- Closes one end of the cooling-water way in a welding gun's copper arm.
- The way is a 16 mm round bore, open at the arm's end face, which is the datum. The nearest cross hole begins 33 mm in.
- Water at 3 bar, 5 to 50 °C at the inlet; the arm warms and cools with every weld.
- It is never opened again, and nothing may stand out of the end face.
- Two per gun: 6,000 a year.

Since the plug never comes out, solder is simpler than a thread and a seal. I make it of copper like the arm, so both grow alike as the gun heats and the joint isn't worked loose.

It is a plain cylinder, 15.8 mm across, which leaves 0.1 mm all round for the solder to creep into. It is 16 mm long, as long as the bore is wide, so it goes in straight, and 17 mm stay free before the nearest cross hole. Water pushes it with only 0.3 x 201 = 60 N, on a soldered area of some 750 mm². Turned from bar, with 0.5 mm chamfers to start it in the bore.

The part in FreeCAD (millimetres):

```python
"""Gun arm plug."""

import FreeCAD as App
import Part
from FreeCAD import Vector

GUN_ARM_D = 64
GUN_ARM_WALL = 24
ARM_PLUG = (GUN_ARM_D - 2 * GUN_ARM_WALL - 0.2, 16)  # closes each end of the water way

chamfer = 0.5

d, length = ARM_PLUG
piece = Part.makeCylinder(d / 2, length, Vector(0, 0, 0), Vector(0, 0, 1))
rims = [e for e in piece.Edges if isinstance(e.Curve, Part.Circle)]
piece = piece.makeChamfer(chamfer, rims)

result = piece
Part.show(result)
```
